Above the circuit board of a robot's wrist joint, two bundles of bus wires, each 2.6 mm thick, need an anchor for cable ties, because one bundle twists by a full turn each way and neither may pull on its plugs. With the joint's axis as origin and heights from the board's top face, the bundles rise at (0, 0) and (25.8, 12.0) mm; a tube that turns with the output ends at 9 mm under the first, and two M3 posts at (14, ±24.2) mm, 25 mm tall in all, may be divided at any height. The cover's ceiling is about 29 mm up. Production takes 4,500 a year.

The posts are already there, so the bracket is clamped between their halves and needs no screws of its own. It is 1 mm stainless sheet, laser cut and bent twice: stiff at this span, and free of rust without coating.

A bar 6 mm wide joins the two posts, with 3.4 mm holes for their studs. From it a 4 mm arm runs to each bundle and turns up into a tab. I set the sheet 12 mm above the board. That clears the turning tube by 3 mm and splits each post into 12 + 1 + 12 = 25 mm, so both halves are the same length.

Each tab's face stands half a bundle, 1.3 mm, beside the wires' line. Tied to it, the first bundle stays on the axis and twists without swinging. The tabs rise to 8 mm with an inside bend radius of 1 mm. Their heads are 7 mm wide over a 4 mm neck, so a tie cannot slip off the top.

The model, in CadQuery:

```python
"""Small wire bracket. Z is the joint's axis; Z = 0 is the sheet's underside, 12 mm above the board's top face."""

import math
import cadquery as cq

POSTS = 28
ROOM_D = 69
POST_ANGLES = (60, 180, 300)
BRACKET_T, BRACKET_W, TAB_H, TAB_HEAD = 1, 4, 8, 2  # wire bracket: sheet, strips; its T-shaped tabs for the ties
NOTCH_ANGLE = 25  # the wires pass plate and board on both sides of the port
CLEAR = {2: 2.4, 3: 3.4, 4: 4.5, 6: 6.6, 8: 8.5}


def sin(angle):
    return math.sin(math.radians(angle))


def cos(angle):
    return math.cos(math.radians(angle))


def polar(radius, angles):
    return [(radius * cos(a), radius * sin(a)) for a in angles]


NOTCH_R = ROOM_D / 2 - 4  # so that a bus plug passes
BUNDLE = 2.6  # of the bus wires
TIES = [(0, 0)] + polar(NOTCH_R - 2, [NOTCH_ANGLE])  # over the cable tube and over the port's notch


def bracket_tabs():
    """Each tab of a wire bracket: x of the face that the wires lie on, y, and the way that this face looks."""
    return [(x - side * BUNDLE / 2, y, side) for (x, y), side in zip(TIES, (-1, 1))]


eyes = polar(POSTS, POST_ANGLES[::2])
bar, half = eyes[0]

# The flat bar from standoff to standoff
piece = (
    cq.Workplane("XY")
    .pushPoints([(bar, 0)])
    .slot2D(2 * half + BRACKET_W + 2, BRACKET_W + 2, 90)
    .pushPoints(eyes)
    .circle(CLEAR[3] / 2)
    .extrude(BRACKET_T)
)

for x, y, side in bracket_tabs():
    bend = x - side * 2 * BRACKET_T
    inner = x - side * BRACKET_T
    head_z = TAB_H - TAB_HEAD / 2

    # Strip from the bar, out to its bend and up
    strip = (
        cq.Workplane("XZ", origin=(0, y, 0))
        .moveTo(bar, 0)
        .lineTo(bend, 0)
        .tangentArcPoint((x, 2 * BRACKET_T), relative=False)
        .lineTo(x, head_z)
        .lineTo(inner, head_z)
        .lineTo(inner, 2 * BRACKET_T)
        .tangentArcPoint((bend, BRACKET_T), relative=False)
        .lineTo(bar, BRACKET_T)
        .close()
        .extrude(BRACKET_W / 2, both=True)
    )

    # The head keeps the tie on
    head = (
        cq.Workplane("YZ", origin=(x, y, head_z))
        .slot2D(BRACKET_W + 3, TAB_HEAD)
        .extrude(-side * BRACKET_T)
    )
    piece = piece.union(strip).union(head)

result = piece
```
